The steel cover of a mains power supply is earthed, and a live choke stands 1.3 mm below it; this part keeps the two apart. Seen from the front panel (x), the centreline (y) and the case's underside (z), the cover's inside is flat at z 40.4 out to y ±53.3, except for a shallow dent down to z 40.1 over x 117 to 173, y ±38. The choke reaches z 39.1 over x 70 to 102, y -24 to -2, and other mains parts follow as far as x 179. The transformer's ferrite core reaches z 38.6 over x 165.5 to 189.5, y 11 to 52. Two earthed heat sinks reach z 39.6, one over x 24 to 123, y 1.2 to 18.2, the other over x 103 to 175, y -51 to -34. A screw at x 91.3, y 14.7 ties the first to the cover through a washer 9 mm across, which fills the gap between them. It must be flame-retardant; 20,000 a year, without a mould.

Only about 1 mm is free over the choke, so the insulator has to be a film: flame-retardant polycarbonate, 0.4 mm thick, adhesive-backed and cut flat on a steel-rule die.

It covers x 68 to 189, which starts 2 mm ahead of the choke, and y ±52.5, inside the cover's flat. Even at the level of the dent its underside is at 39.7 mm, 0.6 mm above the choke. The transformer's core runs 0.5 mm past the film's rear edge. Ferrite conducts, so the core counts as live, but it keeps 1.8 mm of air to the cover, and basic insulation from 240 V mains needs 1.5 mm up to 2000 m above sea level; the windings in it keep 6.6 mm.

Over the heat sinks that level would leave 0.1 mm, too little for a hand-laid film. Both sinks are earthed and need no insulation from the cover, so the outline is notched round them and the washer, which reaches y 19.2, with at least 1 mm to spare. The notches open to the edges: the first sink runs out past the film's front, and a closed notch round the second would leave a strip only 0.5 mm wide. All corners are rounded to 1 mm.

The model, in CadQuery:

```python
"""Top liner. x and y are the case's; z = 0 is the film's own underside."""

import cadquery as cq

SINK_SCREW_X, SINK_SCREW_Y = (28.7, 91.3), 14.7
BOARD_Y = 52.5
LINER_T = 0.4
TOP_LINER_X = (68, 189)
SINK_W = 17
SINK_AXIS = 3.5
SINK_X = 24
SINKS = {"PFC": (SINK_X, SINK_SCREW_Y + SINK_AXIS, 0, 99, (7, 81), [x - SINK_X for x in SINK_SCREW_X]),
         "Inverter": (103, -34, 0, 72, (18.5, 53.5), ()),
         "Rectifier": (234, 34, 180, 36, (5, 31), ())}


def corners(x, y):
    return [(x[0], y[0]), (x[1], y[0]), (x[1], y[1]), (x[0], y[1])]


def top_liner_outline():
    """Cut away over the earthed sinks."""
    (front, rear), (x, y, _, length), (near_x, near_y, _, near_length) = TOP_LINER_X, SINKS["PFC"][:4], SINKS["Inverter"][:4]
    near_notch = [(near_x - 1, -BOARD_Y), (near_x - 1, near_y + 1), (near_x + near_length + 1, near_y + 1), (near_x + near_length + 1, -BOARD_Y)]
    return [(front, -BOARD_Y), *near_notch, (rear, -BOARD_Y), (rear, BOARD_Y), (front, BOARD_Y), *corners((front, x + length + 1), (y + 2, y - SINK_W - 1))]


outline = top_liner_outline()
t = LINER_T

result = cq.Workplane("XY").polyline(outline).close().extrude(t).edges("|Z").fillet(1)
```
